Where the lead of an outdoor RC servo leaves its metal case, this piece must keep water out and take a pull on the lead. The case's end wall is 1.6 mm thick and has a notch 6.4 mm wide and 3.7 mm high, open at the bottom. A cover with a thin sealing ring, flush with the wall outside, closes the notch from below. Inside the wall it carries a lip 4 mm high, which is left off for 10 mm, centred on the notch. Measured from the middle of the notch, the lead's three cores, each 1.5 mm in diameter, pass side by side at the same height. Inside the wall there is 4.3 mm of clear height above the cover before the case narrows by 0.2 mm a side. Outside, the piece may stand out 3 mm. It has to be pushed up into the notch by hand during assembly. One goes in each servo, 20,000 a year.

Sealing round three wires and a notch at once asks for rubber, and nitrile stands grease and oil. It is compression moulded, with three pins for the wire holes. Plain nitrile cracks in ozone and sunlight where it is stretched, as the nose is round the cores, so the rubber is nitrile blended with PVC. The blend withstands both and still stands grease and oil, though it stiffens sooner in the cold and takes a little more set.

The body is 6.6 x 4.0 mm, so notch and cover squeeze it by 0.2 mm in width and 0.3 mm in height. Its underside is flat, so the cover's ring can run across it without a step. The holes are 1.35 mm and grip each 1.5 mm core. At a pitch of 1.9 mm they leave 0.55 mm of rubber between them.

An inner flange 1.5 mm thick and 8.4 mm wide reaches 1 mm past each side of the notch and takes a pull on the lead. It stands in the gap of the cover's lip with 0.8 mm to spare on each side. At 4.8 mm high it is 0.5 mm taller than the clear height, so its top edge presses on the case's 0.2 mm step, where the rubber gives way. Outside, a 2 mm nose starts 8.4 mm wide, so it overlaps the notch too, and tapers to 6.6 mm.

The part in FreeCAD (millimetres):

```python
"""Grommet. Drawn unsqueezed, at its place in the servo: +X points out of the case and +Z up, the wall runs from x = 30.4 to 32, and the middle of the notch is at y = 0, z = 7.65. It fills the case's notch and grips the three cores; the cover's seal runs across its flat underside. Material: nitrile blended with PVC (NBR/PVC), against ozone and sunlight."""

import math

import FreeCAD as App
import Part
from FreeCAD import Vector

LENGTH = 64
COVER_H = 5.8
CASE_Z = COVER_H
WALL = 1.6
ROOM_X = LENGTH / 2 - WALL
COVER_LIP_H = 4  # height of the cover's lip, which is left off at the grommet
COVER_REGISTER = COVER_LIP_H + 0.3
EXIT_W, EXIT_H = 6.4, 3.7  # cable exit
CORE_Z = CASE_Z + EXIT_H / 2
GROMMET_FLANGE, GROMMET_NOSE, GROMMET_RIM = 1.5, 2, 1
GROMMET_W, GROMMET_H = EXIT_W + 0.2, EXIT_H + 0.3  # squeezed between the notch and the cover
GROMMET_HOLE, GROMMET_PITCH = 1.35, 1.9  # each hole grips one core
GROMMET_START = ROOM_X - GROMMET_FLANGE


def grommet_holes(x, length):
    return [
        Part.makeCylinder(GROMMET_HOLE / 2, length, Vector(x, i * GROMMET_PITCH, CORE_Z), Vector(1, 0, 0))
        for i in (-1, 0, 1)
    ]


def rounded_rectangle(x, width, height, radius):
    y, z = width / 2 - radius, height / 2 - radius  # centres of the corners
    corners = [(y, -z, -90), (y, z, 0), (-y, z, 90), (-y, -z, 180)]
    arcs = []
    for cy, cz, start in corners:
        points = []
        for angle in (start, start + 45, start + 90):
            a = math.radians(angle)
            points.append(Vector(x, cy + radius * math.cos(a), CORE_Z + cz + radius * math.sin(a)))
        arcs.append(points)
    edges = []
    for i, points in enumerate(arcs):
        edges.append(Part.Arc(*points).toShape())
        edges.append(Part.LineSegment(points[2], arcs[(i + 1) % 4][0]).toShape())
    return Part.Wire(edges)


grommet = Part.makeBox(
    LENGTH / 2 - GROMMET_START,
    GROMMET_W,
    GROMMET_H,
    Vector(GROMMET_START, -GROMMET_W / 2, CORE_Z - GROMMET_H / 2),
)
# The inner flange takes a pull on the lead
flange_w = EXIT_W + 2 * GROMMET_RIM
flange = Part.makeBox(
    GROMMET_FLANGE,
    flange_w,
    COVER_REGISTER + GROMMET_RIM / 2,
    Vector(GROMMET_START, -flange_w / 2, CORE_Z - GROMMET_H / 2),
)
grommet = grommet.fuse(flange).removeSplitter()
nose = Part.makeLoft(
    [
        rounded_rectangle(LENGTH / 2, EXIT_W + 2 * GROMMET_RIM, EXIT_H + 2 * GROMMET_RIM, 1),
        rounded_rectangle(LENGTH / 2 + GROMMET_NOSE, GROMMET_W, EXIT_H, 1),
    ],
    True,
)
grommet = grommet.fuse(nose)
grommet = grommet.cut(grommet_holes(GROMMET_START, LENGTH / 2 + GROMMET_NOSE - GROMMET_START))

result = grommet
Part.show(result)
```
